When a robot's lifting shaft reaches the bottom of its stroke, a steel collar on it comes down on a fixed aluminium cap. The two need a cushion between them that stays on the cap.

- Cap: flat top, Ø52, with a Ø27 hole.
- Shaft: Ø25, slides and turns through the hole and must not rub.
- Collar: Ø40 outside, bored 25.
- At the lowest controlled position the collar is 9 mm above the cap. Keep at least 2 mm free there.
- Landing force about 2,550 N, at creeping speed, since the controller brakes first.
- There is no room for screws: the shaft fills the middle, and the cap's top is only 4 mm thick.
- Greasy surroundings, room temperature.
- Quantity: 600 a year.

With no room for screws, the cushion is glued to the cap: a plain flat ring that offers its whole underside to the adhesive. It is polyurethane of 90 Shore A, which stands the grease, and is water-jet cut from sheet.

The bore matches the cap's hole at Ø27, which leaves 1 mm all round the shaft while nothing presses on the ring. The outside matches the collar at Ø40, so no rubber lies idle beyond the steel.

That gives 684 mm², and 2,550 N press on it with 3.7 MPa.

Under that, ordinary NBR of 70 Shore A gives about 2 mm. Rubber keeps its volume, so the ring spreads by 684 × 2 / 4 = 342 mm². Its two rims measure 211 mm together, which makes about 1.6 mm at each: the bore closes on the shaft and rubs. So NBR won't do here. The polyurethane gives about 0.7 mm, and bulges by 0.4 mm on average and some 0.6 mm at mid-height, which stays clear of the shaft by 0.4 mm.

There are 9 mm between cap and collar at the lowest controlled position. I use 6 mm, because thicker rubber gives further under the same force, and leave 3 mm of free overrun.

CAD program (CadQuery, mm):

```python
"""Top bumper, of polyurethane 90 Shore A: softer rubber would bulge against the shaft."""

import cadquery as cq

QUILL_PASS = 27
COLLAR_D = 40
TOP_BUMPER_T = 6


result = (
    cq.Workplane("XY")
    .circle(COLLAR_D / 2)
    .circle(QUILL_PASS / 2)
    .extrude(TOP_BUMPER_T)
)
```
